Four posts guide the moving clamp plate of a wet milling fixture. Each runs in one of these bushes, 240 of which are needed a year.

- Post: 7.92 mm, hardened and ground, sliding about 20 mm each cycle over two shifts.
- Seat in the aluminium base plate: 12 H7, 12.3 mm deep from the top face, with a 3 mm high wiper already at its bottom.
- A second wiper, 12 x 3 mm, has to sit at the bush's upper end.
- The clamp plate comes down to 22.5 mm above the base.
- A nest's flank and the base plate's edge each lie 8 mm from the axis.
- Worst moment from one post: 7.7 N m at working pressure, 15.3 N m if the air regulator fails.
- The plate must be able to tilt about 3 mrad.
- Greased at assembly only.

Length does the work here. Bearing over 24 mm, three diameters, the 0.08 mm of play allows up to 0.08 / 24 = 3.3 mrad. Edge pressure is 6M / (dL²) = 10 MPa, or 20 MPa with a failed regulator, which solid phosphor bronze carries.

The base can hold only part of that length. A 9 mm shank, 12.03 mm in diameter, is pressed in and stops 0.3 mm short of the lower wiper. Above it a 15 mm head rises 18 mm, fits between nest and plate edge, and stays 4.5 mm below the clamp plate. The head's shoulder sets the pressing depth.

Its top is bored 12 x 3 mm for the upper wiper. Midway, a chamber 9 mm in diameter and 4 mm long stores grease between the wipers. Every feature is round, so the bush is turned, with shank and bore in one chucking.

The model, in FreeCAD:

```python
"""Guide bush. Pressed into the base plate up to its head; a wiper at each end keeps the grease in and the chips out.

Z runs up from the shank's lower end, which lies 9 mm below the base plate's top face.
"""

import FreeCAD as App
import Part
from FreeCAD import Vector

EDGE = 0.5  # chamfer on open edges and on the mouths of holes
LEAD = 0.3  # lead-in of small fits
POST_D = 8
BUSH_D = 12
BUSH_IN = 9
BUSH_PRESS = 0.03
BUSH_L, BUSH_HEAD_D = 24, 15  # it bears over three diameters
GREASE_D, GREASE_L = 9, 4  # a chamber amid the bush, packed at assembly
WIPER_D = 12
WIPER_H = 3
UP = Vector(0, 0, 1)
DOWN = Vector(0, 0, -1)


def mouth(shape, d, z, way, size=EDGE):
    """Chamfers the mouth of a hole."""
    return shape.cut(Part.makeCone(d / 2 + size, d / 2, size, Vector(0, 0, z), way))


def bore(shape, d, depth, z, way, lead=0):
    """A through or flat-bottomed hole."""
    shape = shape.cut(Part.makeCylinder(d / 2, depth, Vector(0, 0, z), way))
    if lead:
        shape = mouth(shape, d, z, way, lead)
    return shape


def end_face(shape, which):
    """The lowest (0) or highest (-1) face of what is being built."""
    flat = [f for f in shape.Faces if isinstance(f.Surface, Part.Plane)]
    return sorted(flat, key=lambda f: f.CenterOfMass.z)[which]


shank = Part.makeCylinder((BUSH_D + BUSH_PRESS) / 2, BUSH_IN)
head = Part.makeCylinder(BUSH_HEAD_D / 2, BUSH_L + WIPER_H - BUSH_IN, Vector(0, 0, BUSH_IN))
bush = shank.fuse(head).removeSplitter()
bush = bush.makeChamfer(EDGE, end_face(bush, 0).Edges)
bush = bush.makeChamfer(LEAD, end_face(bush, -1).Edges)
bush = bore(bush, POST_D, BUSH_L, 0, UP, LEAD)
bush = bore(bush, WIPER_D, WIPER_H, BUSH_L + WIPER_H, DOWN, LEAD)
bush = mouth(bush, POST_D, BUSH_L, DOWN, LEAD)
bush = bush.cut(Part.makeCylinder(GREASE_D / 2, GREASE_L, Vector(0, 0, (BUSH_L - GREASE_L) / 2)))

result = bush
Part.show(result)
```
